Four leads, each 0.9 mm across, run up through the hollow neck of a toy robot to its lamps and speaker. We want a small piece that grips them there, so that a tug from the trunk, or the head turning 30 degrees each way, never reaches the solder joints.

The neck's bore is 10.9 mm across where the piece sits and widens to 11.0 mm, 3 mm higher. A screw boss crosses the bore 4.6 mm above the piece's lower face, measured to the boss's underside. The leads pass that boss in pairs, one pair to each side, with their middles 4 mm from the neck's axis.

The leads are already threaded and both their ends are attached when the piece goes in from below, by hand. Dry, indoor use. Quantity: 100,000 a year.

Because the leads are in place first, the piece needs open notches rather than holes. A soft plug can then hold itself and the leads by squeeze alone.

It is a rubber disc 3 mm thick, cut from strip on a steel-rule die, since its shape is the same all the way through. At 11.3 mm across it is 0.3 to 0.4 mm larger than the bore, which keeps it in by friction. It ends 1.6 mm below the boss.

Each side has a notch 1.8 mm wide, exactly two leads side by side. The notch's floor is 3.55 mm from the axis, so the leads' middles lie at 4 mm, in line with their way past the boss. The notch is 2.1 mm deep, more than twice a lead, so the leads lie well inside its mouth. Pressing the disc into the bore closes the rubber on them.

The part in build123d (millimetres):

```python
"""Cable clamp."""

from functools import cache
from build123d import *

LEFT, RIGHT = 1, -1
SIDES = (LEFT, RIGHT)
LEAD_D = 0.9  # 28 AWG
CLAMP_D = 11.3
CLAMP_T = 3
NECK_LEAD_X = 4


@cache
def make_cable_clamp():
    """Two leads lie tight in each notch; the neck's bore squeezes it shut on them."""
    with BuildPart() as clamp:
        with BuildSketch():
            Circle(CLAMP_D / 2)
            with Locations(*((s * (NECK_LEAD_X + 2 - LEAD_D / 2), 0) for s in SIDES)):
                Rectangle(4, 2 * LEAD_D, mode=Mode.SUBTRACT)
        extrude(amount=CLAMP_T)
    return clamp.part


result = make_cable_clamp()
```
